A strain wave reducer needs its flexible toothed member, held still by the housing. Measure depths from its open mouth.

- Inside the mouth: a ball bearing, 61.341 mm outside and 9.015 wide, flush with the mouth. It springs the part 0.3 mm out and in at mid-width, in two waves a turn, at up to 5,500 rpm.
- Around it: a ring with 202 internal teeth, module 0.3, tips at radius 31.75 and roots at 32.16, from depth 0.6 to 13.1. The ratio needs two teeth fewer here.
- Behind that, a turning ring of 64.2 mm bore ends at depth 29.1. The part is inserted through it from behind.
- Fixing: a face at depth 32.1 with a 91 mm bore, inside a 114 mm housing. Twelve M4 bolts on 106 mm at 15°, 45° and so on, and four M4 screws at 0°, 90°, 180° and 270°. An O-ring stands 0.45 proud of that face.
- Torque: 204 Nm at starts, 369 in emergencies. In grease; 10,000 a year.

It must bend without end and still carry torque, so the tube is thin and the fixing thick. The material is 42CrMo4, forged as a hat and toughened to 36 HRC. The bore is ground first; teeth and thin wall are then cut on a mandrel in that bore.

The wall is 0.3 mm: 204 Nm gives 204,000 / (2π x 30.82² x 0.3) = 114 MPa of shear. A 0.3 mm diaphragm spreads outward at depth 30.1, 1 mm clear of the turning ring, and lets the tube tilt with the wave. The bend between them is rounded 1.2 outside.

The 200 teeth are 0.55 high, on a band 13 long that tapers into the wall. Their tips are 63.6 mm across, so they pass the 64.2 bore. Gaps and tips sink 0.08 toward the mouth, where the wave is largest. The tips fall 0.15 toward the rear, where it is low.

The flange is 4 thick. Its 90.98 pilot is 2 long, so it is in its bore before the flange meets the O-ring.

The model, in CadQuery:

```python
"""Flexspline. Tube, bend, diaphragm and flange in one."""

from math import acos, atan, cos, degrees, hypot, pi, radians, sin, tan
import cadquery as cq

LEAD = 0.3  # lead-in of pilots and seats
HOLE_EDGE = 0.2  # chamfer of the tooth tips at the mouth
PILOT_PLAY = 0.02  # on the diameter, off the spigot
M4 = dict(d=4, pitch=0.7, drill=3.3, clear=4.5, head=7, high=4, key=3)
FLEX_OD = 61.341
PROUD = 0.6  # wave generator and flexspline mouth before the circular spline
OUTER_D, OUTER_W, OUTER_AT = 114, 21, 10.5
HOUSING_CIRCLE, HOUSING_HOLES = 106, 12
OUTER_BORE = 91  # also centres the flexspline
HOUSING_START, REAR_SCREWS = 180 / HOUSING_HOLES, 4  # the rear screws stand midway between holes
FLANGE_T = 4
FLANGE_AT = PROUD + OUTER_AT + OUTER_W  # from the mouth
WALL, DIAPHRAGM, BEND_R = 0.3, 0.3, 1.2  # thin, so that the wave stresses the bend by only 190 MPa
BAND_L, BAND_TAPER = 13, 3
FLANGE_PILOT, RECESS_D, RECESS_R = 2, 89, 0.8  # the pilot is well in its bore before the flange meets the O-ring
FLEX_L, DIAPHRAGM_AT = FLANGE_AT + FLANGE_T, FLANGE_AT - FLANGE_PILOT
FLEX_TEETH = 200
MODULE, PRESSURE_ANGLE, SHIFT = 0.3, 14.5, 5.4
HOB_THIN, HOB_ROUND = 0.1, 0.38 * MODULE  # a thin hob with full round tips leaves stout teeth, hollow flanks and a round root
TOOTH_H = 0.55
TIP_ROOM = 0.08
MESH_AT = 6  # from the mouth
MOUTH_SHIFT, MOUTH_DROP = 5.15, 0.08  # toward the mouth gaps and tips sink evenly, so that the flanks bear along their length
REAR_DROP_AT, REAR_DROP = 7.5, 0.15  # toward the rear, where the wave is low, the tips fall so as not to strike
PITCH_R = MODULE * FLEX_TEETH / 2
FLEX_TIP_R = PITCH_R + MODULE * (SHIFT - 1.25) + TOOTH_H


def polar(r, angle):
    return r * cos(radians(angle)), r * sin(radians(angle))


def tooth_width(r, shift=SHIFT):
    """Thickness of a flexspline tooth near its tip, at radius r."""
    alpha = radians(PRESSURE_ANGLE)
    here = acos(PITCH_R * cos(alpha) / r)
    return 2 * r * ((pi / 2 + 2 * shift * tan(alpha) + HOB_THIN / MODULE) / FLEX_TEETH + tan(alpha) - alpha - tan(here) + here)


def hobbed(lean, shift):
    """The point of a gap's root or flank that the hob's round tip cuts where it leans so many degrees."""
    alpha, lean = radians(PRESSURE_ANGLE), radians(lean)
    land = MODULE * (pi / 4 - 1.25 * tan(alpha)) - HOB_THIN / 2 - HOB_ROUND * tan(pi / 4 - alpha / 2)
    across, up = land + HOB_ROUND * sin(lean), PITCH_R + MODULE * (shift - 1.25) + HOB_ROUND * (1 - cos(lean))
    rolled = (up - PITCH_R) * tan(lean)
    return polar(hypot(rolled, up), degrees((across + rolled) / PITCH_R - atan(rolled / up)))


def flex_gap(depth, shift):
    """The gap between two flexspline teeth, about +X, as the hob cuts it."""
    top = FLEX_TIP_R + TIP_ROOM
    side = [*(hobbed(lean, shift) for lean in (30, 50, 62, 70)), polar(top, 180 / FLEX_TEETH - degrees(tooth_width(top, shift) / 2 / top))]
    flanks = [*[(x, -y) for x, y in reversed(side)], (PITCH_R + MODULE * (shift - 1.25), 0), *side]
    return cq.Workplane("XY", origin=(0, 0, -depth)).spline(flanks).close().val()


# Round, as it is machined; once fitted, the oval bearing in the mouth springs it 0.3 out and in
bore, tube = FLEX_OD / 2, FLEX_OD / 2 + WALL
pilot, rim, recess = (OUTER_BORE - PILOT_PLAY) / 2, OUTER_D / 2, RECESS_D / 2
front, back = -DIAPHRAGM_AT, -DIAPHRAGM_AT - DIAPHRAGM
tips = [(FLEX_TIP_R - REAR_DROP, -BAND_L), (FLEX_TIP_R, -REAR_DROP_AT), (FLEX_TIP_R, -MESH_AT), (FLEX_TIP_R - MOUTH_DROP, 0)]
gaps = [flex_gap(depth, shift) for depth, shift in ((0, MOUTH_SHIFT), (MESH_AT, SHIFT), (BAND_L + BAND_TAPER, SHIFT))]
gap = cq.Solid.makeLoft(gaps, True)

outline = [(bore, 0), (bore, back), (recess, back), (recess, -FLEX_L), (rim, -FLEX_L), (rim, -FLANGE_AT), (pilot, -FLANGE_AT), (pilot, front),
           (tube, front), (tube, -BAND_L - BAND_TAPER), *tips]
section = cq.Sketch().face(cq.Wire.makePolygon([cq.Vector(x, y, 0) for x, y in outline], close=True))
for (x, y), radius in (((tube, front), BEND_R), ((bore, back), BEND_R + WALL), ((recess, back), RECESS_R)):
    section = section.reset().vertices(cq.selectors.NearestToPointSelector((x, y, 0))).fillet(radius)
for (x, y), length in (
    ((rim, -FLEX_L), LEAD),
    ((recess, -FLEX_L), LEAD),
    ((rim, -FLANGE_AT), LEAD),
    ((pilot, front), LEAD),
    ((bore, 0), LEAD),
    (tips[-1], HOLE_EDGE),
):
    section = section.reset().vertices(cq.selectors.NearestToPointSelector((x, y, 0))).chamfer(length)
section = section.reset()

holes = (
    cq.Workplane("XY", origin=(0, 0, -FLEX_L - 1))
    .polarArray(HOUSING_CIRCLE / 2, HOUSING_START, 360, HOUSING_HOLES)
    .circle(M4["clear"] / 2)
    .polarArray(HOUSING_CIRCLE / 2, 0, 360, REAR_SCREWS)
    .circle(M4["clear"] / 2)
    .extrude(FLANGE_T + 2)
)
# the first tooth stands on +X
teeth = cq.Compound.makeCompound(
    [gap.rotate(cq.Vector(0, 0, 0), cq.Vector(0, 0, 1), (i + 0.5) * 360 / FLEX_TEETH) for i in range(FLEX_TEETH)]
)
flexspline = cq.Workplane("XZ").placeSketch(section).revolve(360, (0, 0, 0), (0, 1, 0)).cut(holes).cut(teeth)

result = flexspline
```
